This part carries a robot elbow's gear train. Datum: axis 3 on the reducer's face; z outwards, y to the elbow box, in mm.

- Reducer: pilot 140 x 4, ten M6 on a 155 circle, every 28° from 144°. Its shaft, 60 across, passes through to the gears.
- Gears, with washers, fill z 12 to 36; tips 132, 93 and 60 at y 0, 109.5 and 183. The middle one idles on a 20 mm pin.
- Motor on the inner side at y 183: pilot 80, four M6 threads on 115, at 45°, to be unscrewed from outside.
- The elbow box bears on the inner face beyond y 120. A 17 mm cable enters it at y 253.
- A lid closes the outside; oil inside.
- A fixed 40 mm stop buffer, z 9 to 39, on radius 123, must be caught with its centre at 179.3° and 323.7°, at 8.1 kN. Beyond radius 95 the arm reaches up to z 9.

200 a year.

Gear centres, reducer seat and motor seat all depend on each other, so I mill the leg from 6061 plate and bore both seats in one clamping.

It is 36 mm thick: a 12 mm floor and a 24 mm chamber that follows the gears 3 to 3.5 mm outside their tips. The idler's pin sits 8 mm deep in the floor. Six M8 and two dowels hold the leg to the box, and a 26 mm hole passes the cable.

The motor's screws lie in 11 mm wells from the outside, so the motor comes off with the lid on. Two wells break into the chamber and need plugs in the lid. The reducer's threads at 36° and 144° also break into it, above z 12. I have the two screws there, and the motor's two in the open wells, set with thread sealant, as oil would leak out along them if they were dry. The motor's two need it afresh each time the motor goes back on.

Two ears meet the buffer. They start at z 16, which clears the arm by 7 mm, and are 20 mm thick. 8.1 kN acts 28 mm outside the leg's rim, on a root about 50 mm wide: 230 N m, or some 27 MPa. The corners at the roots have a radius of 12 mm.

The part in CadQuery (millimetres):

```python
"""Elbow leg."""

import math
import cadquery as cq

LIMITS = {1: (-160, 160), 2: (-90, 95), 3: (25, 168), 4: (-270, 270), 5: (-105, 120), 6: (-270, 270)}  # 2 and 3 end just before their buffers
PITCH = {3: 0.5, 4: 0.7, 5: 0.8, 6: 1, 8: 1.25, 10: 1.5, 12: 1.75, 16: 2}
CLEAR = {3: 3.4, 4: 4.5, 5: 5.5, 6: 6.6, 8: 9, 10: 11, 12: 13, 16: 17.5}
DRILL_POINT = 140
LEAD_IN = 0.5


def drilled(way, level, points, d, depth):
    return "drill", way, level, points, d, depth


def tapped(way, level, points, d, depth):
    return "tap", way, level, points, d, depth


def reamed(way, level, points, d, depth):
    return "ream", way, level, points, d, depth


def bored(way, level, points, d, depth):
    """A fitted seat with a lead-in."""
    return "bore", way, level, points, d, depth


def sunk(way, level, points, d, depth):
    """A counterbore, spot face or round pocket."""
    return "sink", way, level, points, d, depth


def marked(way, level, point):
    """A mastering mark. The two at a joint line up where its encoder is set: at 90 degrees on axes 3 and 5, at zero on the others"""
    return drilled(way, level, [point], 3, 3)


def ring(d, angles, centre=(0, 0)):
    """Points on a pitch circle: so many, evenly spaced half a step off the first axis, or at these angles."""
    if isinstance(angles, int):
        angles = [(k + 0.5) * 360 / angles for k in range(angles)]
    return [(centre[0] + d / 2 * math.cos(math.radians(a)), centre[1] + d / 2 * math.sin(math.radians(a))) for a in angles]


CENTRE = [(0, 0)]
MEDIUM_MOTOR_PILOT, MEDIUM_MOTOR_PCD = 80, 115
CASE_ANGLES = list(range(144, 397, 28))
MEDIUM_REDUCER_BODY, MEDIUM_REDUCER_PILOT, MEDIUM_REDUCER_PCD = 140, 4, 155
MEDIUM_WHEEL, MEDIUM_PINION = (1.5, 86), (1.5, 38)  # module, teeth
IDLER = (1.5, 60)


def centres(*gears):
    return sum(module * (teeth + next_teeth) / 2 for (module, teeth), (_, next_teeth) in zip(gears, gears[1:]))


IDLER_OFFSET, MEDIUM_OFFSET = centres(MEDIUM_WHEEL, IDLER), centres(MEDIUM_WHEEL, IDLER, MEDIUM_PINION)
HEAD_RADIUS = 95
ELBOW_STOP_ARM, ELBOW_STOP_ANGLE, ELBOW_STOP_PAST = 123, 258, 0.7
ELBOW_STOP_D = 25
ELBOW_BUFFER = (ELBOW_STOP_D, 40, 30)
LEG = [(0, 0, HEAD_RADIUS), (50, 243, 32), (-50, 243, 32)]
LEG_T = 36
LEG_FLOOR = 12
LEG_EAR, LEG_EAR_FOOT = [(-63, 6, 6), (9, 6, 6), (9, 14, 6), (-7, 38, 6), (-83, 58, 6)], 16  # from where it meets the buffer; it passes beside the arm
LEG_EAR_ANGLES = [ELBOW_STOP_ANGLE + 90 - limit + side * ELBOW_STOP_PAST for limit, side in zip(LIMITS[3], (1, -1))]
LEG_CHAMBER = [(0, 0, 69), (0, IDLER_OFFSET, 50), (0, MEDIUM_OFFSET, 33), (0, IDLER_OFFSET, 50)]
LEG_SCREWS, LEG_DOWELS = [(s * u, v) for u, v in ((68, 135), (66, 224), (52, 252)) for s in (1, -1)], [(30, 256), (-68, 168)]
LEG_LID_SCREWS = [*ring(157, [186, 242, 298, 354]), (72, 66), (-72, 66)]
LEG_CABLE = (0, 253)
IDLER_PIN = (20, 36)
LEG_MOTOR_SCREWS, LEG_MOTOR_GRIP = ring(MEDIUM_MOTOR_PCD, 4, (0, MEDIUM_OFFSET)), 6
LEG_MARK = marked("+X", HEAD_RADIUS, (0, 6))
LEG_WELLS = sunk("+Z", LEG_T, LEG_MOTOR_SCREWS, 11, LEG_T - LEG_MOTOR_GRIP)
LEG_CUTS = [bored("-Z", 0, CENTRE, MEDIUM_REDUCER_BODY, MEDIUM_REDUCER_PILOT + 0.5), sunk("-Z", MEDIUM_REDUCER_PILOT, CENTRE, 62, LEG_FLOOR - 3),
            bored("-Z", 0, [(0, MEDIUM_OFFSET)], MEDIUM_MOTOR_PILOT, 4), sunk("-Z", 4, [(0, MEDIUM_OFFSET)], 63, LEG_FLOOR - 3),
            tapped("-Z", 0, ring(MEDIUM_REDUCER_PCD, CASE_ANGLES), 6, 15), drilled("-Z", 0, LEG_MOTOR_SCREWS, CLEAR[6], LEG_MOTOR_GRIP + 1),  # two of each reach the oil: thread sealant
            drilled("-Z", 0, LEG_SCREWS, CLEAR[8], LEG_T + 1), reamed("-Z", 0, LEG_DOWELS, 8, 11), sunk("-Z", 0, [LEG_CABLE], 26, LEG_T + 1),
            bored("+Z", LEG_FLOOR, [(0, IDLER_OFFSET)], IDLER_PIN[0], 8), tapped("+Z", LEG_T, LEG_LID_SCREWS, 5, 10)]


def facing(way):
    return tuple((1 if way[0] == "+" else -1) * (axis == way[1]) for axis in "XYZ")


def spot(way, level, point):
    """The point of a face square to an axis, from its two other coordinates."""
    u, v = point
    return {"X": (level, u, v), "Y": (u, level, v), "Z": (u, v, level)}[way[1]]


def spots(way, level, points):
    return [cq.Location(cq.Plane(spot(way, level, p), (0, 1, 0), facing(way))) for p in points]


def band(circles, level):
    """The outline of a band drawn round the circles."""
    ways = [math.atan2(vb - va, ub - ua) - math.acos((ra - rb) / math.hypot(ub - ua, vb - va))
            for (ua, va, ra), (ub, vb, rb) in zip(circles, circles[1:] + circles[:1])]

    def rim(k, way):
        u, v, r = circles[k]
        return u + r * math.cos(way), v + r * math.sin(way)

    outline = cq.Workplane("XY", origin=(0, 0, level)).moveTo(*rim(0, ways[0]))
    for k in (*range(1, len(circles)), 0):
        sweep = (ways[k] - ways[k - 1]) % math.tau
        outline = outline.lineTo(*rim(k, ways[k] - sweep)).threePointArc(rim(k, ways[k] - sweep / 2), rim(k, ways[k]))
    return outline.close()


def pilot_hole(kind, d, depth):
    """Diameter and depth of the drill that goes first."""
    if kind == "tap":
        return round(d - PITCH[d] + 0.01, 1), depth + 3 * PITCH[d]
    if kind == "ream":
        return d - (0.2 if d < 13 else 0.5), depth + 0.5
    return d, depth


def machine(part, cuts):
    """Takes holes, threads, seats and counterbores out of the part."""
    for kind, way, level, points, d, depth in cuts:
        if kind in ("sink", "bore"):
            contour = [(0, -depth), (d / 2, -depth)]
        else:
            pilot_d, pilot_depth = pilot_hole(kind, d, depth)
            contour = [(0, -pilot_depth - pilot_d / 2 / math.tan(math.radians(DRILL_POINT / 2))), (pilot_d / 2, -pilot_depth)]
            if kind != "drill":
                contour += [(pilot_d / 2, -depth), (d / 2, -depth)]
        contour += [(d / 2, -LEAD_IN), (d / 2 + LEAD_IN, 0)] if kind == "bore" else [(d / 2, 0)]
        tool = cq.Workplane("XZ").polyline([*contour, (0, 0)]).close().revolve(360, (0, 0, 0), (0, 1, 0)).val()
        for place in spots(way, level, points):
            part = part.cut(cq.Workplane(obj=tool.moved(place)))
    return part


def eared_leg():
    """The upper part of the leg, with the two stop ears of axis 3"""
    height = LEG_T - LEG_EAR_FOOT
    body = band(LEG, LEG_EAR_FOOT).extrude(height)
    for angle, side in zip(LEG_EAR_ANGLES, (1, -1)):
        ear = band([(u, side * v, r) for u, v, r in LEG_EAR][::side], LEG_EAR_FOOT).extrude(height)
        body = body.union(ear.translate((ELBOW_STOP_ARM, side * ELBOW_BUFFER[1] / 2, 0)).rotate((0, 0, 0), (0, 0, 1), angle))
    rim = band(LEG, LEG_EAR_FOOT).val()
    roots = body.edges("|Z").filter(lambda edge: rim.distance(edge) < 0.01 and all(edge.distance(old) > 0.01 for old in rim.Vertices()))
    return roots.fillet(12)


leg = band(LEG, 0).extrude(LEG_EAR_FOOT).union(eared_leg())
leg = leg.cut(band(LEG_CHAMBER, LEG_FLOOR).extrude(LEG_T - LEG_FLOOR))
leg = machine(leg, [*LEG_CUTS, LEG_WELLS, LEG_MARK])

result = leg
```
